- A pair of these hangs a screw drive from a pivot in a camera arm, one on each side of its motor.
- Datum: the pivot's axis. Lengths run down from it, and widths out from the arm's middle.
- Pivot: an 8 mm pin in a dry flanged bush, 10 mm outside and 7.5 mm long. Its 1 mm flange lies on the outer side.
- Drive housing: flat sides 28.8 mm from the middle, with M5 threads 112 and 142 mm below the pivot.
- Motor: 56.4 mm square, between pivot and housing.
- The next plate outward starts 36 mm from the middle and ends over 20 mm short of the M5 screws at any angle; beyond the screws, swinging bars start 45.1 mm from the middle. A fixed plate lies 16 mm above the pivot.
- Load: the drive pulls with up to 1,130 N, shared by the pair.
- Sewer air and splashes; 10 a year.

Each strap carries 565 N in tension past the motor, so a flat bar is enough. I cut it by laser from 6 mm 6061, 22 mm wide and 164 mm long with round ends, and anodise it.

The thickness comes from the gap: 36 - 28.8 = 7.2 mm must hold the strap and the bush's 1 mm flange, which leaves 0.2 mm free. Rolled 6 mm sheet can come 0.2 mm too thick and would then bind the pivot, so I measure it and face any strap over 6.1 mm down to 6 mm before it is anodised. The same 6 mm nearly covers the bush's body.

The weakest section is beside the bush: (22 - 10) × 6 = 72 mm², or 8 MPa. The upper end's 11 mm radius keeps 5 mm from the plate above at any angle.

Two M5 holes, 30 mm apart, keep the housing in line with the strap; a single screw would let it tip. The bush's hole is reamed and all three are placed in a jig, so that both straps are equally long. The 5.5 mm holes still leave the M5 screws 0.5 mm of play, enough to pull the drive askew, so I put an 8 mm pin through both bushes and pull it by both ends away from the housing, until each strap bears on its screws, while these are tightened. The pin alone would not do, since its play in the short bushes lets it tilt by some 0.4 mm from one strap to the other. The screws' 5 mm heads reach 28.8 + 6 + 5 = 39.8 mm from the middle, 5.3 mm short of the bars.

The model, in build123d:

```python
"""Hanger, drawn flat: the pivot's axis is Z, the strap hangs down along -Y, and its thickness runs along Z."""

from build123d import *

DOWN = (0, 0, -1)
CLEAR = {3: 3.4, 4: 4.5, 5: 5.5, 6: 6.6, 8: 9, 10: 11}  # ISO 273 medium
LEAD_IN = 0.5
BUSH_D = 10
STRAP_SCREWS = (112, 142)
HANGER_T = 6


def half(*points):
    """Half section about Z through (radius, z); a third number chamfers that corner."""
    path = []
    for before, point, after in zip(points[-1:] + points[:-1], points, points[1:] + points[:1]):
        here = Vector(point[0], 0, point[1])
        path += [here + (Vector(p[0], 0, p[1]) - here).normalized() * point[2] for p in (before, after)] if len(point) > 2 else [here]
    return Face(Wire.make_polygon(path))


def drill(places, along, d, depth, tap=0, blind=False, ream=False, bore=None, flat=False, sink=False):
    """Holes from each place. tap: the pitch; blind holes end in the drill's point unless flat; bore: (diameter, depth) of a counterbore; sink breaks the mouth's edge."""
    wall = [(bore[0] / 2, 0), (bore[0] / 2, bore[1]), (d / 2, bore[1])] if bore else [(d / 2 + LEAD_IN, 0), (d / 2, LEAD_IN)] if ream or sink else [(d / 2, 0)]
    wall.append((d / 2, depth))
    if blind and tap:
        wall += [((d - tap) / 2, depth), ((d - tap) / 2, depth + 3 * tap)]
    r, z = wall[-1]
    tool = Solid.revolve(half((0, 0), *wall, (0, z + (0.6 * r if blind and not flat else 0))), 360, Axis.Z)
    add([Plane(place, z_dir=along) * tool for place in places], mode=Mode.SUBTRACT)


with BuildPart() as strap:
    with BuildSketch():
        SlotCenterPoint((0, -STRAP_SCREWS[1] / 2), (0, 0), 22)
    extrude(amount=HANGER_T)
    drill([(0, 0, HANGER_T)], DOWN, BUSH_D, HANGER_T, ream=True)
    drill([(0, -s, HANGER_T) for s in STRAP_SCREWS], DOWN, CLEAR[5], HANGER_T)

result = strap.part
```
